The crest of a quadcopter's housing needs a roof that also holds the video aerial, 500 a year. It sits between two 1.5 mm walls with inner faces 25 mm apart, each with slots for 1.5 mm sheet, 6.15 mm long, at ±8.3 mm from the roof's centre. Hexagon spacers, 6.4 mm across corners, cross under it at ±16 mm, their axes 4.4 mm below its mid-plane, and pull the walls tight. The aerial's SMA socket has a 6.35 mm thread and must hang behind the rear spacer, clear of it. A sideways knock of 50 N reaches the walls close by. The roof should not shield the radio signal.

Phenolic laminate does not shield the aerial, and at 1.5 mm it fits the slots and clears the spacers below by at least 0.4 mm. Four tabs hold it, each 6 mm long and ending flush with the wall's outer face, so it needs no screws. The shoulders are 25.1 mm apart. The spacers pull the walls onto them, and the roof helps to keep the walls apart in a knock.

The socket's 6.5 mm hole is 26 mm behind the centre. That leaves about 3.5 mm between its edge and the rear spacer. Behind the tabs the plate tapers to a rounded tail about 34 mm from the centre, with 4.5 mm of sheet left behind the hole. A 15 mm hole sits in the middle, and the front edge is hollowed.

The tabs' lower bevels are scored first; the plate is then turned over, drilled and routed.

CAD program (FreeCAD, mm):

```python
"""Top plate. The origin is at its centre on the underside, 0.75 below the mid-plane; +Y points to the rear."""

import math
import FreeCAD as App
import Part
from FreeCAD import Vector

SHEET_T = 1.5
PINCH = 0.1  # cross plates are this much wider than the cross posts are long, so that the side plates squeeze them
TAB_LEAD = 0.4  # lead-in on all four sides of a tab's end
RELIEF_R = 0.8  # corner relief of tabs and slots, for a 1.5 cutter
CROSS_POST_L = 25
X_SIDE = CROSS_POST_L / 2
X_GUARD = X_SIDE + SHEET_T
X_SHOULDER = X_SIDE + PINCH / 2
TOP_TABS = (-8.3, 8.3)
TOP_TAB_L = 6
TOP_HALF = [(0, -13, 20), (X_SHOULDER, -17, 1), (X_SHOULDER, 17, 10), (6, 32.5, 4), (0, 34, 8)]
TOP_BORE_D = 15
AERIAL_D, AERIAL_Y = 6.5, 26  # SMA bulkhead socket
SIGNS = (-1, 1)


def profile(corners):
    """A face through corners (x, y, radius)."""
    points = [Vector(x, y, 0) for x, y, _ in corners]
    arcs = []
    for i, (_, _, radius) in enumerate(corners):
        corner = points[i]
        back = (points[i - 1] - corner).normalize()
        ahead = (points[(i + 1) % len(points)] - corner).normalize()
        half_turn = (math.pi - back.getAngle(ahead)) / 2
        setback = radius * math.tan(half_turn)
        inward = (back + ahead).normalize()
        middle = corner + inward * (radius / math.cos(half_turn) - radius)
        arcs.append((corner + back * setback, middle, corner + ahead * setback))
    edges = []
    for i, (start, middle, end) in enumerate(arcs):
        edges.append(Part.makeLine(arcs[i - 1][2], start))
        edges.append(Part.Arc(start, middle, end).toShape())
    return Part.Face(Part.Wire(edges))


def both_sides(half):
    return half + [(-x, y, r) for x, y, r in reversed(half) if x]


def mirrored(shapes):
    """The shapes of the +X side, with their mirror images."""
    return shapes + [s.mirror(Vector(0, 0, 0), Vector(1, 0, 0)) for s in shapes]


def tabs(places, length):
    """Tabs on the +X shoulder, with their ends bevelled all round."""
    bars = []
    for y in places:
        bar = Part.makeBox(X_GUARD - X_SHOULDER, length, SHEET_T, Vector(X_SHOULDER, y - length / 2, 0))
        end = [e for e in bar.Edges if e.CenterOfMass.x > X_GUARD - 0.01]
        bars.append(bar.makeChamfer(TAB_LEAD, end))
    return bars


def reliefs(places, length):
    """Round notches beside the tabs, which let the shoulders seat."""
    beside = [y + s * (length / 2 + RELIEF_R) for y in places for s in SIGNS]
    return [Part.makeCylinder(RELIEF_R, SHEET_T, Vector(X_SHOULDER, y, 0)) for y in beside]


plate = profile(both_sides(TOP_HALF)).extrude(Vector(0, 0, SHEET_T))
plate = plate.cut(mirrored(reliefs(TOP_TABS, TOP_TAB_L)))
plate = plate.fuse(mirrored(tabs(TOP_TABS, TOP_TAB_L))).removeSplitter()
plate = plate.cut([
    Part.makeCylinder(TOP_BORE_D / 2, SHEET_T),
    Part.makeCylinder(AERIAL_D / 2, SHEET_T, Vector(0, AERIAL_Y, 0)),
])

result = plate
Part.show(result)
```
